Turning this screw lets the oil out of a lifting ram, and so lowers the load. It closes a 4.5 mm hole against 650 bar. Measured outward from that seat, its bore is 9 mm wide, a 4 mm return port enters at 13.4 mm, an M10 x 1 thread runs from 15.4 to 32.4 mm, and a 12 mm seal bore ends at the outer face, 43.4 mm out. The user turns it with a tube, 20 mm inside, whose end is notched 5 mm wide and 9 mm deep for a 4 mm cross pin. Lowering must be gradual, and no oil may weep out. The quantity is 2,400 a year.

At 650 bar the oil pushes on the 4.5 mm seat with about 1.0 kN. The fine M10 x 1 thread holds that without creeping back, and gives 1 mm of lift a turn. With a 60 degree point the gap opens gradually, so the load can be let down slowly.

Behind the point the shank is 6 mm, which leaves an oil path round it in the 9 mm bore to the return port. The 13 mm of thread ends at the thinner shank on one side and at a relief on the other.

An 11.9 mm land fills the seal bore. Its 9.6 mm groove takes a 1.5 mm O-ring, squeezed to 1.2. The land runs on outside, where a 4 mm cross hole, 9 mm beyond the face, takes the pin for the notched tube.

I use C45, with point, thread and land turned in one chucking so that they run true.

The part in CadQuery (millimetres):

```python
"""Release screw. z runs outward from the tip of its point, which stands 2.6 mm inward of the seat when shut."""

from math import radians, tan
import cadquery as cq

SOCKET_D = 32
NEEDLE_TIP, NEEDLE_D, NEEDLE_THREAD, NEEDLE_NECK, NEEDLE_LAND = 1.5, 6, (20, 33), 8.4, (11.9, 36)  # thread M10 x 1
NEEDLE_GROOVE, NEEDLE_L, CROSS_PIN = (9.6, 37.5, 39.6), 60, (4, SOCKET_D, 55)
NEEDLE_CONE = (NEEDLE_D - NEEDLE_TIP) / 2 / tan(radians(30))


def turned(*profile):
    """A solid of revolution about z from (diameter, z) corners."""
    return (
        cq.Workplane("XZ")
        .polyline([(d / 2, z) for d, z in profile])
        .close()
        .revolve(360, (0, 0), (0, 1))
    )


(t0, t1), (land, l0), (groove, g0, g1), (pin, _, pin_at) = NEEDLE_THREAD, NEEDLE_LAND, NEEDLE_GROOVE, CROSS_PIN
needle = turned((0, 0), (NEEDLE_TIP, 0), (NEEDLE_D, NEEDLE_CONE), (NEEDLE_D, t0), (NEEDLE_NECK, t0), (10, t0 + 0.8), (10, t1), (NEEDLE_NECK, t1), (NEEDLE_NECK, l0),
                (land, l0), (land, g0), (groove, g0), (groove, g1), (land, g1), (land, NEEDLE_L), (0, NEEDLE_L))
cross_hole = cq.Workplane("YZ", origin=(0, 0, pin_at)).circle(pin / 2).extrude(land, both=True)

result = needle.cut(cross_hole)
```
